Please design the bright cover for the top of a grill's black lid. It shows the hot-surface sign (IEC 60417-5041) and frames two signal lenses. Datum: middle of the lid's top face, rear +y, mm.
- Recess: 219.6×102.6 with round ends, 2.5 deep. Its floor is 2.5 thick. Two ribs, 170 long, at y −24 and 6, rise level with the lid top.
- Six slots through the floor, 5.4×1.2, at x −50, 0, 50 and y ±50.3.
- Lens pair: 46×11 with round ends, centred at y 33, standing 1.4 above the lid top. Its flange, 49×14 with round ends, lies level with the lid top and must be held down.
- An earth receptacle for a 4.8×0.4 tab pushes on from below at the middle rear slot, 7 mm deep.

A palm may press with 60 N. The panel gets steam, fat and damp cloths. 100,000 a year.

The receptacle fixes the sheet at 0.4 mm if the panel is to be its own earth terminal. I use brushed stainless 430, which stands steam and wiping, and blank, draw and pierce it in press tools.

The panel is 218 × 101 mm, 0.8 mm clear of the recess's mouth all round. Its edge turns down to the recess floor with a 2 mm outside radius. Together with the ribs, that edge carries a palm.

Six tabs, 4.8 mm wide, pass through the slots. Five are bent outward under the floor; the sixth, at the middle rear, stays straight for the receptacle, with chamfered corners to lead it in.

The lens opening is 46.3 × 11.3 mm, so the sheet overlaps the flange and traps it. It is pierced after forming, so that drawing can't distort it, and a rim raised 0.3 mm frames it. The sign, a 17 mm triangle, is embossed 0.3 mm high, so it can't wear off like print.

CAD program (CadQuery, mm):

```python
"""Top panel. The origin is 41 mm below the middle of the lid's top face."""

from math import sqrt
import cadquery as cq

PITCH = 117  # between the centres of the panel's round ends
WALL = 2.5
PLAY = 0.3
LID_TOP = 41
RECESS = LID_TOP - WALL
CEILING = RECESS - WALL
PANEL_R, PANEL_T, PANEL_EDGE = 50.5, 0.4, 2
TAB_X, TAB_W, TAB_FOOT = (-50, 0, 50), 4.8, 4
TAB_Y = PANEL_R - PANEL_T / 2
SPADE_L = 7
SIGN_AT, SIGN_SIDE, SIGN_H, WAVE_PITCH = (66, 25.5), 17, 0.3, 1.5
LENS_Y = 33
LENS_L = 46
LENS_W = 11
BEZEL_W = 0.8


def hot_sign():
    """The embossed warning, IEC 60417-5041: a triangle round three waves and a bar."""
    slope, half = 45, 0.5
    wave = (
        cq.Workplane()
        .moveTo(0, -1)
        .threePointArc((0.25, -0.2), (0, 0.6))
        .threePointArc((-0.25, 1.4), (0, 2.2))
        .offset2D(half)
        .extrude(SIGN_H, taper=slope)
    )
    outer = (
        cq.Workplane()
        .polygon(3, 2 * (SIGN_SIDE / sqrt(3) - 2 * half))
        .offset2D(half)  # rounds the corners
        .extrude(SIGN_H, taper=slope)
    )
    inner = (
        cq.Workplane(origin=(0, 0, SIGN_H))
        .polygon(3, 2 * (SIGN_SIDE / sqrt(3) - 2))
        .extrude(-SIGN_H, taper=slope)
    )
    bar = cq.Workplane(origin=(0, -2.4, 0)).slot2D(6.5, 2 * half).extrude(SIGN_H, taper=slope)

    sign = outer.cut(inner).rotate((0, 0, 0), (0, 0, 1), 90).union(bar)
    for x in (-WAVE_PITCH, 0, WAVE_PITCH):
        sign = sign.union(wave.translate((x, 0, 0)))
    return sign


def panel_form(inset, bottom):
    """What lies under the panel's outer face (inset 0) or inner face (inset PANEL_T)."""
    top = LID_TOP + PANEL_T - inset
    r = PANEL_R - inset
    rim = (  # rim round the lenses
        cq.Workplane(origin=(0, LENS_Y, top))
        .slot2D(LENS_L + 2 * BEZEL_W, LENS_W + 2 * BEZEL_W)
        .extrude(SIGN_H, taper=45)
    )
    return (
        cq.Workplane(origin=(0, 0, bottom))
        .slot2D(PITCH + 2 * r, 2 * r)
        .extrude(top - bottom)
        .faces(">Z")
        .edges()
        .fillet(PANEL_EDGE - inset)
        .union(hot_sign().translate((*SIGN_AT, top)))
        .union(rim)
    )


tab = (  # bent outward under the lid's ceiling
    cq.Workplane("YZ")
    .moveTo(PANEL_R - PANEL_T, RECESS)
    .lineTo(PANEL_R - PANEL_T, CEILING + PANEL_T)
    .tangentArcPoint((PANEL_R + PANEL_T, CEILING - PANEL_T), relative=False)
    .lineTo(PANEL_R + TAB_FOOT + PANEL_T, CEILING - PANEL_T)
    .lineTo(PANEL_R + TAB_FOOT + PANEL_T, CEILING)
    .lineTo(PANEL_R + PANEL_T, CEILING)
    .tangentArcPoint((PANEL_R, CEILING + PANEL_T), relative=False)
    .lineTo(PANEL_R, RECESS)
    .close()
    .extrude(TAB_W / 2, both=True)
)

spade = (  # the middle rear tab stays straight, as the earth terminal
    cq.Workplane(origin=(0, TAB_Y, RECESS))
    .rect(TAB_W, PANEL_T)
    .extrude(-(WALL + SPADE_L))
    .faces("<Z")
    .edges("|Y")
    .chamfer(0.8)
)

lens_opening = (
    cq.Workplane(origin=(0, LENS_Y, RECESS))
    .slot2D(LENS_L + PLAY, LENS_W + PLAY)
    .extrude(LID_TOP + 1 - RECESS)
)

panel = panel_form(0, RECESS).cut(panel_form(PANEL_T, RECESS)).cut(lens_opening)
for x in TAB_X:
    for turn in (0, 180):
        if x or turn:
            panel = panel.union(tab.rotate((0, 0, 0), (0, 0, 1), turn).translate((x, 0, 0)))
panel = panel.union(spade)

result = panel
```
